In a cleanroom robot's gripper, each finger is guided by a round member that slides without grease in two plastic bushes of 12 mm bore, one at either face of an 84 mm wide body. The finger is 8 mm thick and held by one M5 screw on the member's end; that end stands 127 mm from the body's near face when closed and 18 mm further out when open, and the member must itself stop the finger at both positions. With a pod held, the end carries up to 73 N across the axis, and 120 are needed a year.

Dry plastic bushes want a smooth, rust-free partner, so I use ground stainless 303 bar at 12 mm, cut to length, grooved and tapped M5 at one end. The ground surface needs no more machining.

The stops are two standard retaining clips in 9 mm grooves, 1.15 mm wide. The first meets the near face when closed, 127 mm from the finger. The second meets the far face when open: 127 + 84 + 18 plus the clip's 1.1 mm puts its outer side at 230.1 mm. About 3 mm of bar beyond it makes 233 mm in all.

The first groove is the weak section, as it sits just outside the bush where bending is greatest. There 73 N × 126 mm = 9.2 N m on a 9 mm core gives 9,200 / 71.6 = 129 MPa, about half the yield of soft 303. The end sags by roughly 0.4 mm under that load, plus the play in the bushes.

CAD program (CadQuery, mm):

```python
"""Jaw rod. Its two clips meet the body at the ends of the stroke."""

import cadquery as cq

PALM = (84, 84, 28)
JAW_ROD_D = 12
JAW_ROD_L = 233
JAW_STROKE = 18
CLIP = (9, 18.5, 1.1)
CLIP_GROOVE = 1.15
FINGER_X = 169

CLIP_Z = (PALM[0] / 2 - FINGER_X, -PALM[0] / 2 - FINGER_X - JAW_STROKE - CLIP[2])


def jaw_bar():
    """Along z; the finger sits on its end at z = 0."""
    return (
        cq.Workplane("XY")
        .circle(JAW_ROD_D / 2)
        .extrude(-JAW_ROD_L)
        .faces(">Z")
        .workplane()
        .hole(5, 16)
    )


result = jaw_bar()
for z in CLIP_Z:
    groove = (
        cq.Workplane("XY", origin=(0, 0, z + CLIP[2] / 2 - CLIP_GROOVE / 2))
        .circle(JAW_ROD_D / 2)
        .circle(CLIP[0] / 2)
        .extrude(CLIP_GROOVE)
    )
    result = result.cut(groove)
```
